This cover closes the front half of a delivery robot's round base, radius 260 and narrowing to 250 at the top, and comes off level toward the front for battery service. With z = 0 on the base plate and y forward from the axis, it meets a light ring at z = -9, an upper shell at z = 220, and at y = 0 a back shell whose 1.5 mm tongue lies 2.3 under the surface and reaches 3 forward; M5 studs stand 6 up from the base plate at (±100, 214) and 5 down from a deck at z = 145 at (±97, 208), and brackets with M4 threads stand behind it at z = 40, 22 degrees forward of each side. A laser scans above z = 213 wherever y exceeds 20, a 16 mm sonar looks out at z = 52, a sensor lead enters at x = 30, z = 9, a rubber bumper is bonded on, and 3,000 are made a year.

Service decides the fixing: the shell should need two screws and no lifting.

- **Process:** moulded ABS, painted. The sprue sits where the sonar's hole is drilled afterwards, so no gate mark shows.
- **Tabs:** four level tabs, 24 wide and 2.5 thick, lie on the base plate and 0.5 under the deck, so the plates hold the shell in height. Their slots narrow from a 10 mm mouth to 6 mm on the 5 mm studs and guide it home. They run along the mould's opening and need no slides.
- **Wall 4:** at the side seams a 1.7 mm outer lip covers the neighbour's tongue with 0.6 between them.
- **Edges:** the lower edge is 1 mm above the light ring and slides off over it. The upper edge stops 2.5 short of the upper shell, and is cut down to z = 213 for the laser.
- **Screw holes:** 5.5 mm for M4 takes up scatter between shell and brackets.

The part in build123d (millimetres):

```python
"""Lower front shell. Here z counts from the floor, 85 below the top of the base plate; bearings are in degrees from +x."""

import math
from functools import cache
from build123d import *

UP = (Align.CENTER, Align.CENTER, Align.MIN)
FAR = 300  # a distance from the axis that lies outside the robot
CLEAR = {3: 3.4, 4: 4.5, 5: 5.5}  # clearance holes, ISO 273 medium
BASE_R = 260
PROFILE = [(BASE_R, 20), (BASE_R, 250), (194, 600), (228, 1008)]  # radius and height of foot, hip, waist and head
BLEND = 600  # radius at hip and waist
WALL = 4
DRAFT = 1
SEAM = 0.4
SHELL_Z = 77  # lower edge of the shells, which slide off over the light ring
SPLIT_Z = 305  # lower shells meet upper shells, level with the laser
SLIT_H, SLIT_END_Y = 14, 20
LAP_L = 3
REBATE_DEPTH = 1.7
SPLIT_GAP = 2.5
TAB_W = 24
TAB_T = 2.5
TAB_SEAT = 8
TAB_NOSE = 7
TAB_DRAFT = 0.7
SONAR_Z = 137
SONAR_HOLE = 16.2
EDGE_Z = 94
EDGE_LEAD_X = 30
EDGE_HOLE = 12
BASE_Z = 79
BASE_T = 6
DECK_Z = 230
BASE_TOP = BASE_Z + BASE_T
HOOK_Z = DECK_Z - TAB_T - 0.5
HOOK_HOLE = 6
FORK_MOUTH = 11
SHELL_SCREW_Z, SHELL_SCREW_BEARINGS = 125, (22, 158, -22, -158)  # two screws hold each, and are reached with the robot on the floor


def polar(radius, bearing):
    return radius * math.cos(math.radians(bearing)), radius * math.sin(math.radians(bearing))


def behind(points):
    """The same points on the back half."""
    return [(-x, -y) for x, y in points]


def tan(degrees):
    return math.tan(math.radians(degrees))


FOOT_TABS, DECK_TABS = ([polar(radius, a) for a in (65, 115)] for radius in (236, 229))


@cache
def outline(depth=0):
    """Half of the body's side view, depth under the skin."""
    corners = [(r - depth, z) for r, z in PROFILE]
    with BuildSketch() as half:
        with BuildLine():
            FilletPolyline(*corners, radius=BLEND)
            Polyline(corners[-1], (0, corners[-1][1]), (0, corners[0][1]), corners[0])
        make_face()
    return half.sketch


@cache
def skin(depth=0):
    with BuildPart() as body:
        with BuildSketch(Plane.XZ):
            add(outline(depth))
        revolve(axis=Axis.Z)
    return body.part


@cache
def radius_at(z):
    return max(v.X for v in outline().face().split(Plane.XZ.offset(-z)).vertices() if abs(v.Y - z) < 0.001)


def on_skin(bearing, z, depth=0):
    """A plane on the skin: z points outward, x lies level."""
    lean = (radius_at(z - 1) - radius_at(z + 1)) / 2
    return Plane((*polar(radius_at(z), bearing), z), (*polar(1, bearing + 90), 0), (*polar(1, bearing), lean)).offset(-depth)


def facing(way, x, y, z):
    """A plane whose z points to the front (1) or the back (-1), and whose y points up."""
    return Plane((x, y, z), (-way, 0, 0), (0, way, 0))


def peg(plane, diameter, length, draft=0):
    """A round post from the plane along its z, which widens by the draft."""
    with BuildPart(plane) as post:
        if draft:
            Cone(diameter / 2, diameter / 2 + length * tan(draft), length, align=UP)
        else:
            Cylinder(diameter / 2, length, align=UP)
    return post.part


def half_space(way, z0, z1, y=0):
    """All in front of y (1) or behind it (-1), between two heights."""
    with BuildPart() as room:
        with Locations((0, y + way * FAR, z0)):
            Box(3 * FAR, 2 * FAR, z1 - z0, align=UP)
    return room.part


def seam_strip(depths, y0, y1, z0, z1):
    """Strips up both side seams, between two depths under the skin."""
    with BuildPart() as strips:
        with BuildSketch(Plane.XZ.offset(-y1)):
            add(outline(depths[0]))
            add(outline(depths[1]), mode=Mode.SUBTRACT)
            with Locations((0, (z0 + z1) / 2)):
                Rectangle(2 * FAR, z1 - z0, mode=Mode.INTERSECT)
        extrude(amount=y1 - y0, dir=(0, -1, 0))
        mirror(about=Plane.YZ)
    return strips.part


def rebate(z0, z1):
    return seam_strip((REBATE_DEPTH, 2 * WALL), -1, LAP_L + SEAM, z0, z1)


def tabs(points, z, flat=TAB_SEAT):
    """Level tabs that reach along y from each screw or stud to the wall: a flat seat, then a root with draft."""
    with BuildPart() as ears:
        for x, y in points:
            with BuildSketch(facing(1 if y > 0 else -1, x, y, z + TAB_T / 2).offset(flat / 2)) as section:
                Rectangle(TAB_W, TAB_T)
            seat = extrude(section.sketch, amount=-flat)
            extrude(seat.faces().sort_by(Axis.Y)[0 if y > 0 else -1], amount=TAB_NOSE - flat / 2, taper=3)
            extrude(section.sketch, amount=100, taper=-TAB_DRAFT)
        add(skin(WALL - 0.5), mode=Mode.INTERSECT)
    return ears.part


def tab_forks(points, z):
    """Slots with a flared mouth, from the nose of each tab to its stud."""
    half = HOOK_HOLE / 2
    right = [(FORK_MOUTH / 2, -TAB_NOSE - 1), (half + HOOK_HOLE * tan(DRAFT), -half), (half, half)]
    with BuildPart() as slots:
        with BuildSketch(Plane.XY.offset(z - 1)):
            with Locations(*[Location((x, y, 0), (0, 0, 0 if y > 0 else 180)) for x, y in points]):
                Polygon(*right, *((-x, y) for x, y in reversed(right)), align=None)
        extrude(amount=TAB_T + 2)
    return slots.part


SHELL_SCREWS = [on_skin(bearing, SHELL_SCREW_Z) for bearing in SHELL_SCREW_BEARINGS]


def lidar_slit():
    with BuildPart() as slit:
        with Locations((0, SLIT_END_Y + FAR / 2, SPLIT_Z)):
            Box(2 * FAR, FAR, SLIT_H)
        fillet(slit.edges().filter_by(Axis.X).group_by(Axis.Y)[0], 5)
    return slit.part


def lower_shell(way, drilled):
    """What the front (1) and the back (-1) lower shell share. They are the service covers: with its two screws out, each draws away level."""
    low, high, fixings = (FOOT_TABS, DECK_TABS, SHELL_SCREWS[:2]) if way > 0 else (behind(FOOT_TABS), behind(DECK_TABS), SHELL_SCREWS[2:])
    with BuildPart() as shell:
        add(skin())
        add(skin(WALL), mode=Mode.SUBTRACT)
        add(half_space(way, SHELL_Z, SPLIT_Z - SPLIT_GAP, SEAM if way > 0 else 0), mode=Mode.INTERSECT)
        add(tabs(low, BASE_TOP))
        add(tabs(high, HOOK_Z, flat=1))
        add([tab_forks(low, BASE_TOP), tab_forks(high, HOOK_Z)], mode=Mode.SUBTRACT)
        if drilled:
            add([peg(seat.offset(-2 * WALL), CLEAR[5], 4 * WALL) for seat in fixings], mode=Mode.SUBTRACT)
            add(peg(on_skin(90 * way, SONAR_Z, 2 * WALL), SONAR_HOLE, 4 * WALL), mode=Mode.SUBTRACT)
    return shell.part


drilled = True

with BuildPart() as shell:
    add(lower_shell(1, drilled))
    add([lidar_slit(), rebate(SHELL_Z - 1, SPLIT_Z + 1)], mode=Mode.SUBTRACT)
    add(peg(facing(1, EDGE_LEAD_X, BASE_R - 15, EDGE_Z), EDGE_HOLE, 20), mode=Mode.SUBTRACT)

result = shell.part
```
